A drone motor needs a seat on top of its arm. Datum: the motor's axis, x pointing outward along the arm, in mm.

The motor is up to 45 across, has M3 screws on a circle anywhere from 25 to 30, and a shaft end up to 7 in diameter that stands out below. It pulls up with 25 N. The seat rests on two blocks, each 6 × 34, at x = −28 and 28. Both have M3 threads at y = ±14, and the inner block has a third at y = 0, whose screw also locates the arm. The arm is a 20 mm tube whose top lies 5 below the tops of the blocks and whose open end is at x = 31. The motor's three leads have to be guided down into that end.

Motors get changed often, and the blocks must stay put when they are. Aerials run along the arm and must not be screened. We need 4,000 a year.

The arm hides most of the motor screws from below, so this plate must lift off with its motor. Five 3.2 mm holes take screws into the blocks, and their heads clear a 50 mm motor. It is routed from 2.5 mm phenolic laminate, which does not screen the aerials.

A round seat of 37 mm carries the motor. Eight radial slots, 3.2 mm wide, accept any circle from 25 to 30 mm, and an 8 mm hole clears the shaft. Across the middle 17.6 mm of width remains. Over the 56 mm between blocks that gives (25 × 56 / 4) / (17.6 × 2.5² / 6) = 19 MPa.

Beyond the outer block the plate narrows into a loop that ends at x = 46. Its window starts at x = 33, just past the tube's end, so the leads drop through it and turn back into the bore. The loop's bars are 2 mm wide. They guide leads but will break in a hard knock.

CAD program (FreeCAD, mm):

```python
"""Upper motor plate."""

import math
import FreeCAD as App
import Part
from FreeCAD import Vector

MOTOR_CLAMPS = (-28, 28)  # from the motor axis, along the arm; the inner one has the key screw
PLATE_T = 2.5
SCREW_HOLE = 3.2  # ISO 273 fine for M3
CLAMP_PITCH = 28
MOUNT_HALF_L, MOUNT_HALF_W, MOUNT_R = 32, 17.5, 2.5
MOUNT_WAIST_HALF_W, MOUNT_WAIST_END, MOUNT_EAR_START, MOUNT_BLEND_R = 15.3, 19.5, 25, 5
MOTOR_SEAT_D = 37
SHAFT_HOLE = 8
MOTOR_SLOTS, MOTOR_CIRCLES = 8, (25, 30)  # M3 motor screws on 25 to 30 mm bolt circles
LOOP_TIP, LOOP_START, LOOP_ANGLE, LOOP_BAR, LOOP_R = 46, 31, 30, 2, 4
LOOP_WINDOW_START, LOOP_WINDOW_R = 33, 2.5
CLAMP_HOLES = (-CLAMP_PITCH / 2, CLAMP_PITCH / 2)
CAP_HOLES = (*CLAMP_HOLES, 0)
MOTOR_SLOT_AT = sum(MOTOR_CIRCLES) / 4


def on_arm(angle, along, across=0):
    """A point given along and across the arm at that angle."""
    c, s = math.cos(math.radians(angle)), math.sin(math.radians(angle))
    return along * c - across * s, along * s + across * c


def meet(p, p_angle, q, q_angle):
    """Where the line through p at p_angle crosses the line through q at q_angle."""
    (a, b), (c, d) = on_arm(p_angle, 1), on_arm(q_angle, 1)
    run = ((q[0] - p[0]) * d - (q[1] - p[1]) * c) / (a * d - b * c)
    return p[0] + run * a, p[1] + run * b


def plate_screws(clamp, keyed):
    """The screws in one block: one each side of the tube, and in the keyed block a third whose tip enters the tube."""
    return [(clamp, v) for v in (CAP_HOLES if clamp == keyed else CLAMP_HOLES)]


MOUNT_CAP_SCREWS = [plate_screws(u, MOTOR_CLAMPS[0]) for u in MOTOR_CLAMPS]
MOUNT_SCREWS = [p for cap in MOUNT_CAP_SCREWS for p in cap]


def rounded_polygon(corners):
    """A face through corners (x, y, radius)."""
    points = [Vector(x, y, 0) for x, y, _ in corners]
    arcs = []
    for i, (_, _, radius) in enumerate(corners):
        p = points[i]
        back = (points[i - 1] - p).normalize()
        ahead = (points[(i + 1) % len(points)] - p).normalize()
        half_angle = back.getAngle(ahead) / 2
        setback = radius / math.tan(half_angle)
        middle = p + (back + ahead).normalize() * (radius / math.sin(half_angle) - radius)
        arcs.append((p + back * setback, middle, p + ahead * setback))
    edges = []
    for i, arc in enumerate(arcs):
        edges.append(Part.LineSegment(arcs[i - 1][2], arc[0]).toShape())
        edges.append(Part.Arc(*arc).toShape())
    return Part.Face(Part.Wire(edges))


def motor_slot():
    """The motor slot on the x axis."""
    r = SCREW_HOLE / 2
    reach = (MOTOR_CIRCLES[1] - MOTOR_CIRCLES[0]) / 4
    a, b = MOTOR_SLOT_AT - reach, MOTOR_SLOT_AT + reach
    wire = Part.Wire([
        Part.LineSegment(Vector(a, -r, 0), Vector(b, -r, 0)).toShape(),
        Part.Arc(Vector(b, -r, 0), Vector(b + r, 0, 0), Vector(b, r, 0)).toShape(),
        Part.LineSegment(Vector(b, r, 0), Vector(a, r, 0)).toShape(),
        Part.Arc(Vector(a, r, 0), Vector(a - r, 0, 0), Vector(a, -r, 0)).toShape(),
    ])
    return Part.Face(wire).extrude(Vector(0, 0, PLATE_T))


def motor_plate(outer_end):
    """A waisted motor plate with its round seat and motor slots; outer_end: the corners of one half of its tip."""
    ear = [(MOUNT_EAR_START, MOUNT_HALF_W, MOUNT_BLEND_R), (MOUNT_WAIST_END, MOUNT_WAIST_HALF_W, MOUNT_BLEND_R)]
    half = outer_end + ear + [(-x, y, r) for x, y, r in reversed(ear)] + [(-MOUNT_HALF_L, MOUNT_HALF_W, MOUNT_R)]
    outline = rounded_polygon(half + [(x, -y, r) for x, y, r in reversed(half)])
    body = outline.extrude(Vector(0, 0, PLATE_T))
    body = body.fuse(Part.makeCylinder(MOTOR_SEAT_D / 2, PLATE_T)).removeSplitter()
    on_waist = [
        e for e in body.Edges
        if math.isclose(e.CenterOfMass.z, PLATE_T / 2, abs_tol=1e-5)
        and math.isclose(abs(e.CenterOfMass.y), MOUNT_WAIST_HALF_W, abs_tol=1e-5)
        and abs(e.CenterOfMass.x) < MOTOR_SEAT_D / 3
    ]
    body = body.makeFillet(MOUNT_BLEND_R, on_waist)
    slot = motor_slot()
    slots = [slot.rotated(Vector(0, 0, 0), Vector(0, 0, 1), i * 360 / MOTOR_SLOTS) for i in range(MOTOR_SLOTS)]
    return body.cut([Part.makeCylinder(SHAFT_HOLE / 2, PLATE_T)] + slots)


shoulder = (LOOP_START, MOUNT_HALF_W)
blank = motor_plate([(*meet(shoulder, -LOOP_ANGLE, (LOOP_TIP, 0), 90), LOOP_R), (*shoulder, LOOP_R)])
flank = (LOOP_START, MOUNT_HALF_W - LOOP_BAR / math.cos(math.radians(LOOP_ANGLE)))
half = [(*meet(flank, -LOOP_ANGLE, (x, 0), 90), LOOP_WINDOW_R) for x in (LOOP_TIP - LOOP_BAR, LOOP_WINDOW_START)]
window = rounded_polygon(half + [(x, -y, r) for x, y, r in reversed(half)]).extrude(Vector(0, 0, PLATE_T))
screw_holes = [Part.makeCylinder(SCREW_HOLE / 2, PLATE_T, Vector(x, y, 0)) for x, y in MOUNT_SCREWS]
plate = blank.cut([window] + screw_holes)

result = plate
Part.show(result)
```
